This housing holds a robot's waist drive in grease on top of its pedestal. Heights run from the pedestal's top: bore 190, 22 deep; twelve M6 threads on 204 and, midway between two of them on the motor's side, a 5 mm dowel. The reducer sits at +12: spigot 156, twelve M6 screws on 168. The motor hangs 60 off-axis, face at -37: pilot 50 × 3, four M5 on 70, pinion 31.3 across. The centre gear's teeth, 93.8 across, reach down to -17 and its screws' heads to -21; its bearing, 50 × 65 × 7, lies at -29 to -22. A turning 40 mm tube, bore 36, ends at -36 in a 40 × 52 × 5 lip seal; cables pass through. Underneath, three cable posts need M3 pairs, 8 apart, 42 from the axis at 180° and ±110° from the motor, and an earth lug one M3. It passes 600 N m of torque and 1,000 N m of tilt; 300 a year.

Bearing, seal, reducer and pedestal must share one axis, so I turn the case from 6061 bar; the motor's seat and all holes follow on the mill. For 300 a year I save a pattern.

A 218 mm flange, 12 thick, rests on the pedestal. In tilt, its worst screw takes 2 × 1,000 / (12 × 0.102) = 1.6 kN, little for an M6. The body fills the 190 mm bore. Its 156 mm room leaves a 17 mm wall, which takes the reducer's threads, and clears the pinion by 2.4 mm.

The floor is 15 mm thick, for M5 motor threads 11.5 deep. A 34 mm hole lets the pinion through. In the middle lie the bearing's seat, 64.98 mm, and under it the lip seal's. Below these a rounded 36 mm mouth covers the tube's end, so the wires don't rub on it. Two M5 holes in the floor take grease plugs.

The part in CadQuery (millimetres):

```python
"""Gear case. Here z runs up from the pedestal's underside, and the pedestal's top is at WAIST_Z; the motor lies on +x."""

import math
import cadquery as cq

PITCH = {2.5: 0.45, 3: 0.5, 4: 0.7, 5: 0.8, 6: 1, 8: 1.25, 10: 1.5, 16: 2}
CLEAR = {2.5: 2.9, 3: 3.4, 4: 4.5, 5: 5.5, 6: 6.6, 8: 9, 16: 18}
PILOT_SLIP = 0.1
RING_GRIP = 0.02
LEAD = 0.5  # lead-in chamfer
PIN_FIT = 0.02
EARTH_M = 3
BEARING_W = 7
GREASE_M = 5
BRACKET_M = 3
TUBE_GAP = 0.5
WAIST_Z = 892

CASE_FLANGE_D, CASE_FLANGE_T, CASE_D, CASE_DEPTH, CASE_FLOOR, CASE_BORE = 218, 12, 190, 37, 15, 156
CASE_PCD, WAIST_M, WAIST_SCREWS, WAIST_PIN_D = 204, 6, 12, 5
REDUCER_PCD = 168
WAIST_BORE = 36
WAIST_TUBE_D = 40
WAIST_MOUTH = 4
POST_SCREWS = (-4, 4)
MODULE = 1.25
PINION_TEETH = 23
GEAR_TEETH = 73
GEAR_BEARING_D = 65
WAIST_SEAL_D = 52
WAIST_SEAL_W = 5
MOTOR_X = MODULE * (PINION_TEETH + GEAR_TEETH) / 2
MOTOR_PILOT = 50
MOTOR_PCD = 70
MOTOR_M = 5
MOTOR_PILOT_L = 3.5
PINION_WAY = 34
CASE_Z = WAIST_Z - CASE_DEPTH
REDUCER_Z = WAIST_Z + CASE_FLANGE_T


def circle_of(pcd, count, start=0.0):
    """Places (x, y), evenly spaced on a pitch circle."""
    return [(pcd / 2 * math.cos(t), pcd / 2 * math.sin(t)) for t in (math.radians(start + 360 * i / count) for i in range(count))]


def broken(corners):
    """The corners (r, z) of a closed profile; one with a third number is cut back by so much."""
    points = []
    for before, corner, after in zip(corners[-1:] + corners[:-1], corners, corners[1:] + corners[:1]):
        r, z, *size = corner
        for other in (before, after) if size else ():
            share = size[0] / math.dist((r, z), other[:2])
            points.append((r + (other[0] - r) * share, z + (other[1] - z) * share))
        if not size:
            points.append((r, z))
    return points


def thread_depth(m):
    return 2 * m + 1.5


def tap_drill_depth(m):
    return thread_depth(m) + 2.5 * PITCH[m]


def tapped(part, places, m):
    """Blind threads, each with its tap drill's hole beyond."""
    return (
        part.pushPoints(places).hole(m - PITCH[m], tap_drill_depth(m))
        .pushPoints(places).hole(m, thread_depth(m))
    )


CASE_HOLES = circle_of(CASE_PCD, WAIST_SCREWS, 180 / WAIST_SCREWS)
CASE_PIN = (CASE_PCD / 2, 0)
REDUCER_HOLES = circle_of(REDUCER_PCD, WAIST_SCREWS, 180 / WAIST_SCREWS)
MOTOR_HOLES = [(MOTOR_X + x, y) for x, y in circle_of(MOTOR_PCD, 4, 45)]
CASE_POSTS = [math.radians(angle) for angle in (-110, 180, 110)]
POST_HOLES = [(42 * math.cos(t) - v * math.sin(t), 42 * math.sin(t) + v * math.cos(t)) for t in CASE_POSTS for v in POST_SCREWS]
CASE_EARTH, CASE_GREASE = (-20, -80), [(0, 66), (10, -66)]  # seen from below; grease goes in here, and out at the top of the centre tube
GEAR_SEAT_Z = CASE_Z + CASE_FLOOR - BEARING_W


def gear_case_profile():
    floor, pilot, seat = CASE_Z + CASE_FLOOR, (CASE_D - PILOT_SLIP) / 2, (GEAR_BEARING_D - RING_GRIP) / 2
    seal, seal_z, guide, mouth = WAIST_SEAL_D / 2, GEAR_SEAT_Z - 1, WAIST_TUBE_D / 2 + TUBE_GAP, CASE_Z - WAIST_MOUTH
    return [(pilot, CASE_Z, 1), (pilot, WAIST_Z), (CASE_FLANGE_D / 2, WAIST_Z, LEAD), (CASE_FLANGE_D / 2, REDUCER_Z, LEAD), (CASE_BORE / 2, REDUCER_Z, LEAD), (CASE_BORE / 2, floor),
            (seat, floor, LEAD), (seat, GEAR_SEAT_Z), (seat - 1.5, GEAR_SEAT_Z), (seat - 1.5, seal_z), (seal, seal_z, LEAD), (seal, seal_z - WAIST_SEAL_W), (guide, seal_z - WAIST_SEAL_W),
            (guide, CASE_Z), (WAIST_BORE / 2, CASE_Z), (WAIST_BORE / 2, mouth), (seal, mouth, 1), (seal, CASE_Z)]


top = cq.Workplane("XY", origin=(0, 0, REDUCER_Z))
under = cq.Workplane(cq.Plane(origin=(0, 0, CASE_Z), xDir=(1, 0, 0), normal=(0, 0, -1)))

case = (
    cq.Workplane("XZ")
    .polyline(broken(gear_case_profile()))
    .close()
    .revolve(360, (0, 0, 0), (0, 1, 0))
    .faces("<Z")
    .edges(cq.selectors.RadiusNthSelector(0))
    .fillet(WAIST_MOUTH - 0.5)
)

case = (
    case.copyWorkplane(top)
    .pushPoints(CASE_HOLES).hole(CLEAR[WAIST_M], CASE_FLANGE_T)
    .pushPoints([CASE_PIN]).hole(WAIST_PIN_D + PIN_FIT, CASE_FLANGE_T)
)
case = tapped(case, REDUCER_HOLES, WAIST_M)

case = (
    case.copyWorkplane(under)
    .pushPoints([(MOTOR_X, 0)]).hole(MOTOR_PILOT, MOTOR_PILOT_L)
    .pushPoints([(MOTOR_X, 0)]).hole(PINION_WAY, CASE_FLOOR)
)
case = tapped(case, MOTOR_HOLES, MOTOR_M)
case = tapped(case, POST_HOLES, BRACKET_M)
case = tapped(case, [CASE_EARTH], EARTH_M)
case = case.pushPoints(CASE_GREASE).hole(GREASE_M, CASE_FLOOR)

result = case
```
